A pool cleaner is held to the floor by suction under a disc, through whose edge the water and dirt come in. Heights are from the floor, radii from the vertical axis.
- It turns freely on a neck of 101 mm diameter, between a pad's top at 14.5 mm and a flange's underside at 19.7 mm.
- To get there it must pass over a rigid sole of 110 mm diameter, and stay on.
- The pad fills the middle out to 66 mm radius at the floor. A lid hangs 19.5 mm above the floor, out to 107 mm.
- At most 480 mm across.
- Let in grit of 3 mm; ride over leaves and twigs.
- Suction, up to 0.3 bar when blocked, mustn't close the waterway.
- It follows uneven floors and mustn't mark vinyl. Chlorine, sun.
- 30,000 a year.

It has to bend with the floor and stretch 8% over the sole, from 102 to 110 mm, so it is moulded in TPU. The 102 mm hole leaves 1 mm on the neck. Its thickened rim ends at 19.2 mm, 0.5 mm under the flange.

From a raised hub, a smooth cone slopes down so that the disc climbs over leaves. Beyond it lies a skirt of 90 hollow pleats, 4° apart, with 1.3 mm walls. They let the edge flex and are the inlet too: each tunnel is 5.4 mm wide at the floor at the rim and passes a 4.4 mm ball, which covers the 3 mm grit. The pleats' tips overhang their feet.

Suction would draw the thin cone down onto the floor. Eighteen radial ribs beneath it end 1 mm above the floor, so they touch down first and keep the way open between them. All undersides open downward, so a plain core forms tunnels and ribs.

The part in FreeCAD (millimetres):

```python
"""Disc. A smooth cone round a raised hub, and a skirt of hollow pleats through which the water comes in; it rides up over leaves and twigs."""

import math
import FreeCAD as App
import Part
from FreeCAD import Vector

DISC_R, DISC_FOOT_R, SMOOTH_R, HUB_R = 210, 205, 125, 78
HUB_Z, SMOOTH_Z, FLAT_R = 13, 9, 190
SKIRT_T, HUB_T = 1.5, 3
DISC_HOLE_D, SEAT_Z, SEAT_RIM_Z = 102, 14.5, 19.2
PLEATS, PLEAT_R, PLEAT_FLANK = 90, 1.9, 12
PLEAT_KNEE_R, PLEAT_KNEE_Z, PLEAT_TIP_Z = 148, 13.5, 11.5
PLEAT_WALL = 1.3
DISC_RIBS, DISC_RIB_T, DISC_RIB_Z, DISC_RIB_R = 18, 1.2, 1, (74, 92, 146, 162)
FLANGE_R = 65
BAND_R = 59

ORIGIN, AXIS_Z = Vector(0, 0, 0), Vector(0, 0, 1)


def slope(angle):
    return math.tan(math.radians(angle))


def across(outline, half):
    """A side outline, drawn out to both sides along X."""
    points = [Vector(-half, y, z) for y, z in outline]
    return Part.Face(Part.makePolygon(points + points[:1])).extrude(Vector(2 * half, 0, 0))


def raised(outline, z0, z1, draft, true_at):
    """A plan rectangle, given by two corners, drawn up or down from z0 to z1, narrowing by the draft; it has its size at true_at."""
    (x0, y0), (x1, y1) = outline
    wires = []
    for z in (z0, z1):
        d = (abs(true_at - z0) - abs(z - z0)) * slope(draft)
        points = [Vector(x0 - d, y0 - d, z), Vector(x1 + d, y0 - d, z), Vector(x1 + d, y1 + d, z), Vector(x0 - d, y1 + d, z)]
        wires.append(Part.makePolygon(points + points[:1]))
    return Part.makeLoft(wires, True, True)


def pleat(inset, depth):
    """One fold along +X: its outside, or with an inset the tunnel under it."""
    crest, flank = PLEAT_R - inset, math.radians(PLEAT_FLANK)
    knee = Vector(PLEAT_KNEE_R, 0, PLEAT_KNEE_Z - PLEAT_R)
    run = Vector(DISC_R + 5, 0, PLEAT_TIP_Z - PLEAT_R) - knee
    chord = Vector(SMOOTH_R - 3, 0, SMOOTH_Z - PLEAT_R - 1.2) - knee
    normal = Vector(-run.z, 0, run.x)
    normal.normalize()

    side, up = crest * math.cos(flank), crest * math.sin(flank)
    foot = side + (depth + up) * math.tan(flank)
    a, b, c, d, top = [knee + Vector(0, y, 0) + normal * z for y, z in [(side, up), (foot, -depth), (-foot, -depth), (-side, up), (0, crest)]]
    section = Part.Face(Part.Wire([
        Part.LineSegment(a, b).toShape(),
        Part.LineSegment(b, c).toShape(),
        Part.LineSegment(c, d).toShape(),
        Part.Arc(d, top, a).toShape(),
    ]))

    # straight out to the tip, and inwards in an arc tangent to the straight run
    radius = chord.Length ** 2 / (-2 * chord.dot(normal))
    angle = 2 * math.degrees(math.asin(chord.Length / (2 * radius)))
    bend = section.revolve(knee - normal * radius, Vector(0, -1, 0), angle)
    return section.extrude(run).fuse(bend)


def disc_rim(z):
    """The radius at which the pleats end: their tips overhang their feet."""
    return DISC_FOOT_R + (DISC_R - DISC_FOOT_R) * z / (PLEAT_TIP_Z - 1)


DISC_TOP = [(DISC_HOLE_D / 2, SEAT_RIM_Z), (DISC_HOLE_D / 2 + 3, SEAT_RIM_Z), (DISC_HOLE_D / 2 + 4, SEAT_Z + HUB_T), (BAND_R + 1, SEAT_Z + HUB_T), (FLANGE_R, HUB_Z + HUB_T), (HUB_R - 6, HUB_Z + HUB_T), (HUB_R - 1, HUB_Z + 2), (HUB_R + 2, HUB_Z), (HUB_R + 8, HUB_Z - 1), (SMOOTH_R, SMOOTH_Z), (FLAT_R, SKIRT_T)]
DISC_UNDER = [(DISC_HOLE_D / 2 + 0.2, SEAT_Z), (BAND_R + 1, SEAT_Z), (FLANGE_R, HUB_Z), (HUB_R - 6, HUB_Z), (HUB_R, HUB_Z - 2.4), (HUB_R + 8, HUB_Z - 3.4), (SMOOTH_R, SMOOTH_Z - 2), (FLAT_R, 0)]
PLEAT_ANGLE = 360 / PLEATS


def ring(profile):
    """A full ring, with its seam midway between two pleats."""
    points = [Vector(r, 0, z) for r, z in profile]
    face = Part.Face(Part.makePolygon(points + points[:1]))
    return face.revolve(ORIGIN, AXIS_Z, 360).rotated(ORIGIN, AXIS_Z, PLEAT_ANGLE / 2)


def all_round(piece, count):
    return [piece.rotated(ORIGIN, AXIS_Z, k * 360 / count) for k in range(count)]


def under_disc_top():
    """The pleats with all that lies under them and under the sheet beside them."""
    mound = ring([(DISC_UNDER[0][0], -4), DISC_UNDER[0], *DISC_TOP, (DISC_R + 8, SKIRT_T), (DISC_R + 8, -4)])
    # the folds end inside the mound, clear of each other
    return mound.fuse(all_round(pleat(0, 10), PLEATS))


def disc_ribs():
    """Ribs under the smooth cone, each on a land between two pleats. Suction sets them on the floor, and they keep the water's way open."""
    start, heel, toe, end = DISC_RIB_R
    sunk = [(r, z + 0.8) for r, z in [(end, DISC_UNDER[-2][1] * (FLAT_R - end) / (FLAT_R - SMOOTH_R)), *DISC_UNDER[-2:-5:-1]]]
    rib = across([(start, HUB_Z), (heel, DISC_RIB_Z), (toe, DISC_RIB_Z), *sunk], 3)
    rib = rib.common(raised([(-DISC_RIB_T / 2, start), (DISC_RIB_T / 2, end)], HUB_Z + 1, DISC_RIB_Z - 0.5, 1.5, true_at=DISC_RIB_Z))
    return all_round(rib, DISC_RIBS)


disc = under_disc_top()
disc = disc.common(ring([(40, SEAT_Z), *DISC_UNDER[1:], (DISC_FOOT_R, 0), (disc_rim(22), 22), (40, 22)]))
disc = disc.cut(all_round(pleat(PLEAT_WALL, 13), PLEATS))
disc = disc.fuse(disc_ribs())

result = disc
Part.show(result)
```
